- The cap closes a delivery robot's head and holds screen and stop button. 3,000 a year, indoors, wiped daily.
- Datum: x from the centre plane, y from the upright axis toward the leading side, z from the floor.
- Top plane: through (0, 0, 930), rising 12.5° toward +y. Along it from that point: screen centre +92 (glass 188 × 124 × 1, body 176 × 112 × 10, gasket 1 fitted); stop button −52, thread 22.
- Supports, M4 studs 6 long: (±146, −50, 905), (±48, −62, 900), (±144, 92, 935).
- Shells: inner face 200 from the axis, |x|^2.2 + |y|^2.2. The leading shell's opening dips to z 735 at x 0 and must be closed from behind.
- Camera window: 96 × 56 × 1.5, R12, centre z 816, on the +y face.
- Brow on the door side: edge at z 890 through (0, −168), (70, −155), (122, −148), (185, −155), with a tongue 8 long and 1.4 thick.
- Load: 200 N down on the stop button.

One ABS moulding with a 3 mm wall makes the whole cap, because plinth, bosses and window seat then need no joints.

The side starts at 199.7, so it slips behind the shells with 0.3 mm, and draft narrows it upward. A visor drops to z 725 on the leading side, 10 mm below the shell's opening.

Six bosses take threaded inserts, in holes 5 mm across and 9 mm deep. The middle pair stands about 50 mm from the stop button and carries a push on it down to the frame.

The screen's rebate is 1.5 mm deep. With 1 mm of gasket, the glass stands 0.5 mm proud. The stop button's hole is slightly oval, because the mould pulls upright through a sloping face and a 22.3 mm circle must still pass.

The camera window has 0.6 mm of room all round and a seat 3 mm wide. Under the brow's edge half the wall is taken away for its tongue.

The part in FreeCAD (millimetres):

```python
"""Top cap."""

import math
import FreeCAD as App
import Part
from FreeCAD import Vector

PLATE_Z = 27
PLATE_T = 6.35
PLATE_TOP = PLATE_Z + PLATE_T
PILLAR_H = 170
DECK_Z = PLATE_TOP + PILLAR_H
DECK_T = 3.04
DECK_TOP = DECK_Z + DECK_T
ROOF_T = 2.66
POST_H = 671
ROOF_Z = DECK_TOP + POST_H
ROOF_TOP = ROOF_Z + ROOF_T
WALL, SEAM, BOND = 3, 0.2, 0.1  # wall, half the gap at a seam, glue line
DRAFT = math.tan(math.radians(0.6))
SHUT_ANGLE = 3.5  # lean of the edges along which a mould's halves shut on each other
SHUT_OFF = math.tan(math.radians(SHUT_ANGLE))
FULL = 2.2  # exponent of the upper section: 2 is a circle
CORE = 200  # half width of the shells' inner face, behind which the cap slips
TOP_Z, TOP_TILT, CAP_R, CAP_EDGE, CAP_Z, CAP_SIDE_Z, DISH = 930, 12.5, CORE - 0.3, 24, 725, 862, 4
TOP = App.Placement(Vector(0, 0, TOP_Z), App.Rotation(Vector(1, 0, 0), TOP_TILT))
VISOR_YS, VISOR_ANGLE = (72, -76), 40  # the V that bounds the cap's visor: its tip at the visor's foot and at its top, and its half angle
BROW_LINE = [(0, -168), (35, -165), (70, -155), (98, -150), (122, -148), (143, -141), (160, -142), (185, -155)]  # its ends turn to cross the side wall steeply
BROW_Z = 822
LAP = 8
LAP_HALF = 115
SCREEN_V = 92
GLASS = (188, 124, 1)
TABLET = (176, 112, 10)
STOP_V = -52
STANDOFFS = {"Front standoff": (146, -50, 25), "Middle standoff": (48, -62, 20), "Rear standoff": (144, 92, 55)}  # x, y and length, under the cap
CAP_POSTS = [(s * x, y, h) for x, y, h in STANDOFFS.values() for s in (-1, 1)]
REBATE = 1.5
EYE_Z, EYE = 816, (96, 56, 12)  # window of the leading camera: width, height, corner
EYE_T, EYE_PLAY, EYE_SEAT = WALL / 2, 0.6, 3  # its thickness, the room round it for scatter and its gate, and the seat on which it is bonded


def polar(r, angle):
    """The point at r, turned from -y toward +x."""
    return r * math.sin(math.radians(angle)), -r * math.cos(math.radians(angle))


def both_sides(half):
    """A symmetric line from its right half, which starts on the middle."""
    return [(-x, *rest) for x, *rest in half[:0:-1]] + [tuple(p) for p in half]


def rounded_rectangle(width, height, r, y=0, z=0):
    """A wire parallel to XY, centred on (0, y, z)."""
    a, b = width / 2 - r, height / 2 - r
    corners = [(a, b), (-a, b), (-a, -b), (a, -b)]
    arcs = [Part.makeCircle(r, Vector(cx, y + cy, z), Vector(0, 0, 1), 90 * i, 90 * i + 90) for i, (cx, cy) in enumerate(corners)]
    edges = []
    for i, arc in enumerate(arcs):
        edges += [arc, Part.makeLine(arc.Vertexes[-1].Point, arcs[(i + 1) % 4].Vertexes[0].Point)]
    return Part.Wire(edges)


def oval_point(a, b, n, angle, z):
    x, y = polar(1, angle)
    r = (abs(x / a) ** n + abs(y / b) ** n) ** (-1 / n)
    return Vector(r * x, r * y, z)


def closed_curve(points):
    """A smooth loop through 24 points, in eight arcs."""
    curve = Part.BSplineCurve()
    curve.interpolate(Points=list(points), PeriodicFlag=True, Parameters=[float(k) for k in range(25)])
    arcs = []
    for k in range(1, 25, 3):  # cubic splines with the loop's slopes at their ends
        p0, p1, p2, p3 = [points[(k + i) % 24] for i in range(4)]
        first = p0 + curve.getD1(k % 24)[1] * (1 / 3)
        last = p3 - curve.getD1((k + 3) % 24)[1] * (1 / 3)
        a, b = p1 * 12 - first * 3, p2 * 12 - last * 3
        poles = [p0, first, (a * 7 - b * 2) * (1 / 45), (b * 7 - a * 2) * (1 / 45), last, p3]
        arc = Part.BSplineCurve()
        arc.buildFromPolesMultsKnots(poles, [4, 1, 1, 4], [0.0, 1.0, 2.0, 3.0], False, 3)
        arcs.append(arc.toShape())
    return Part.Wire(arcs)


def oval(z, a, b):
    return closed_curve([oval_point(a, b, FULL, angle, z) for angle in range(90, 450, 15)])


def cap_body(inset):
    """The cap as a solid, so far under its outer face: a rounded rim, a shallow dish, and the screen's plinth."""
    top, foot = TOP * App.Placement(Vector(0, 0, -inset), App.Rotation()), CAP_Z - 10 - inset
    normal = top.Rotation.multVec(Vector(0, 0, 1))
    rings = []
    for angle in range(90, 450, 15):  # the profile at each bearing: foot, then seven points along the rounding, from its start to its end
        way = oval_point(1, 1, FULL, angle, 0)
        edge = CAP_EDGE - 7 * way.y - inset  # rounder over the door than behind the screen
        side = lambda z: way * (CAP_R - inset - DRAFT * (z - CAP_Z)) + Vector(0, 0, z)
        up = (side(1000) - side(foot)).normalize()
        corner = side(foot) + up * ((top.Base - side(foot)).dot(normal) / up.dot(normal))
        inward = normal.cross(oval_point(1, 1, FULL, angle + 1, 0) - oval_point(1, 1, FULL, angle - 1, 0)).normalize()
        reach = edge * math.tan(up.getAngle(inward) / 2)
        centre = corner - up * reach + (inward - up * up.dot(inward)).normalize() * edge
        start, end = corner - up * reach - centre, corner + inward * reach - centre
        rings.append([side(foot), *(centre + (start * (1 - k / 6) + end * (k / 6)).normalize() * edge for k in range(7))])
    wires = [closed_curve(ring) for ring in zip(*rings)]
    skin = Part.Compound([
        Part.Face(wires[0]),
        *Part.makeLoft(wires[:2], False, False, False, 8).Faces,
        *Part.makeLoft(wires[1:], False, False, False, 8).Faces,
        Part.Face(wires[-1]),
    ])
    skin.sewShape()
    body = Part.Solid(skin.Shells[0])

    dish = Part.makeLoft([oval(z, a + inset / 6, a - 15 + inset / 6) for z, a in ((-DISH, 148), (1, 166))], True, False, False, 8)
    dish.translate(Vector(0, 12, 0))
    width, height, r = 224 - inset, 208 - inset, 18 - inset / 2
    taper = (DISH + 3) * math.tan(math.radians(40))
    plinth = Part.makeLoft([
        rounded_rectangle(width, height, r, SCREEN_V + 20, -DISH - 1),
        rounded_rectangle(width - 2 * taper, height - 2 * taper, r - taper, SCREEN_V + 20, 2),
    ], True, True)
    return body.cut(dish.cut(plinth).transformed(top.toMatrix()))


def brow_zone(back):
    """All in front of the brow's wavy edge, which leans for the mould's shut-off."""
    points = [Vector(x, y + back, 890) for x, y in both_sides(BROW_LINE)]
    line = Part.BSplineCurve()
    line.interpolate(points)
    x = BROW_LINE[-1][0]
    rest = Part.makePolygon([points[-1], Vector(x, -230, 890), Vector(-x, -230, 890), points[0]])
    face = Part.Face(Part.Wire([line.toShape(), *rest.Edges]))
    lean = Vector(0, -SHUT_OFF, 1).normalize()
    return face.translated(lean * -80).extrude(lean * 160)


def cap_foot():
    """What lies under the cap's lower edge. The visor drops behind the leading shell's opening, with its edges square to the wall."""
    low, high = VISOR_YS
    outline = [(-260, 660), (260, 660), (260, CAP_SIDE_Z), (-80, CAP_SIDE_Z), (-112, BROW_Z), (-260, BROW_Z), (-260, 660)]
    below = Part.Face(Part.makePolygon([Vector(-260, y, z) for y, z in outline])).extrude(Vector(520, 0, 0))
    corners = [(0, 0), polar(600, 180 - VISOR_ANGLE), polar(600, 180 + VISOR_ANGLE), (0, 0)]
    visor = Part.Face(Part.makePolygon([Vector(x, low + y, CAP_Z) for x, y in corners]))
    way = Vector(0, high - low, CAP_SIDE_Z - CAP_Z).normalize()
    return below.cut(visor.extrude(way * 240))


def eye_prism(y, grow, length):
    """The eye's outline at y, extruded toward -y."""
    outline = rounded_rectangle(EYE[0] + 2 * grow, EYE[1] + 2 * grow, EYE[2] + grow)
    place = App.Placement(Vector(0, y, EYE_Z), App.Rotation(Vector(1, 0, 0), 90))
    return Part.Face(outline.transformed(place.toMatrix())).extrude(Vector(0, -length, 0))


def top_prism(wire, down, up):
    """A wire drawn on the tilted top, extruded along the vertical."""
    face = Part.Face(wire.transformed(TOP.toMatrix()))
    return face.translated(Vector(0, 0, -down)).extrude(Vector(0, 0, down + up))


posts = []  # bosses for inserts
for x, y, h in CAP_POSTS:
    seat = Vector(x, y, ROOF_TOP + h)
    boss = Part.makeCone(9.4 / 2, 9.4 / 2 + 1.5 * DRAFT * 30, 30, seat)
    posts.append(boss.cut(Part.makeCylinder(5 / 2, 9, seat)))

room = cap_body(WALL / 2).common(brow_zone(LAP + SEAM))
room = room.common(Part.makeBox(2 * LAP_HALF + 2, 240, 200, Vector(-LAP_HALF - 1, -240, 800)))
room = room.fuse(cap_body(WALL))
for post in posts:
    room = room.cut(post)

stop = Part.Ellipse(Vector(0, 11.5, 0), Vector(11.15, 0, 0), Vector(0, 0, 0))
stop = Part.Wire([stop.toShape()]).translated(Vector(0, STOP_V, -DISH - WALL / 2))
openings = [
    eye_prism(210, EYE_PLAY, 30).cut(cap_body(EYE_T + BOND)),
    eye_prism(210, -EYE_SEAT, 30),
    cap_foot(),
    brow_zone(SEAM),
    top_prism(rounded_rectangle(GLASS[0] + 1, GLASS[1] + 1, 4.5, SCREEN_V, -REBATE), 0, 5),
    top_prism(rounded_rectangle(TABLET[0] + 0.6, TABLET[1] + 1, 3, SCREEN_V, -2), 4, 4),
    top_prism(stop, 4, 4),  # IEC 60947-5-1 hole of 22.3, drawn along the pull
]

part = cap_body(0)
for opening in openings:
    part = part.cut(opening)
part = part.cut(room)

result = part.removeSplitter()
Part.show(result)
```
